A robot joint's gear and motor sit behind a thin steel waist that passes little heat. This part carries their heat round it into the housing. Heights are inward from the housing's seat.
- Housing: bore 120, from 0 to 14, wider beyond.
- Steel collar of the waist: 114.94 across, from 3 to 8; the part may be fixed here. From 0 to 3 the same steel piece is 119.95 across and fills the housing's bore.
- Gear mount: 114 across, from 20.3 to 30.8. It twists slightly under load, and the part must take none of its torque.
- Gear cover, the heat source: 114 across, from 39.8 to 51.8, reached through a soft filler.
- A flat sensor lead, 6.4 wide at its solder tab, leaves the waist at 18.5 and runs to the rear.
- At most 0.4 K per watt along the part, from cover to housing.
- Yearly need: 400.

The path from the middle of the cover to the middle of the housing's bore is about 37 long. A ring 119.8 outside and 115 inside has 885 mm² of section. In 6061 that gives 0.037 / (167 × 0.000885) = 0.25 K per watt. The same ring in steel would be near 1.

The outside leaves 0.1 all round for thermal paste in the housing. The bore leaves 0.03 for adhesive on the collar and 0.5 at the gear mount and cover. So the sleeve is held at one end only and carries no torque.

It runs from 3 to 51.8, the full depth of the cover. One slot, 9 wide and open at the rear, reaches forward to 14. The sleeve slides on from the rear, closed end first, and the 0.5 over cover and gear mount is too little for the lead to pass under it. So the lead, still without its plug, is first coiled in the groove of the waist, 12.3 wide and about 11 deep. Once the sleeve is home, the slot lies open over the groove from 14 to 20.3; the lead is drawn out there and laid back along the slot, and then gets its plug. The sleeve is turned from tube and then slotted.

The model, in CadQuery:

```python
"""Large heat sleeve."""

import cadquery as cq

WINDOW_D = 8
SLEEVE_Z = 3
SLEEVE_SLOT = 9
FILLER_T = 0.5
PASTE_T = 0.1

outer_w, inner_w = 18, 22.5
body_d, wall_t = 120, 8
cup_l = 23.8
spline_d, spline_w, cover_t = 110, 14, 9.5
case_d = spline_d + 4

window_z = wall_t + WINDOW_D / 2 + 1

# From the seat: leads the heat of gear, motor and brake past the sensor's waist into the casting's bore, where it lies in thermal paste.
end, bore = inner_w + cup_l + spline_w + cover_t - outer_w, case_d + 2 * FILLER_T

gauge_z = window_z + WINDOW_D / 2 + 1.5

sleeve = (
    cq.Workplane("XY", origin=(0, 0, SLEEVE_Z))
    .circle(body_d / 2 - PASTE_T)
    .circle(bore / 2)
    .extrude(end - SLEEVE_Z)
    .faces("<Z or >Z")
    .edges()
    .chamfer(0.3)
)

# the gauges' lead lies in this slot
slot = (
    cq.Workplane("YZ", origin=(0, 0, end))
    .slot2D(2 * (end - gauge_z) + SLEEVE_SLOT, SLEEVE_SLOT, 90)
    .extrude(body_d)
)

result = sleeve.cut(slot)
```
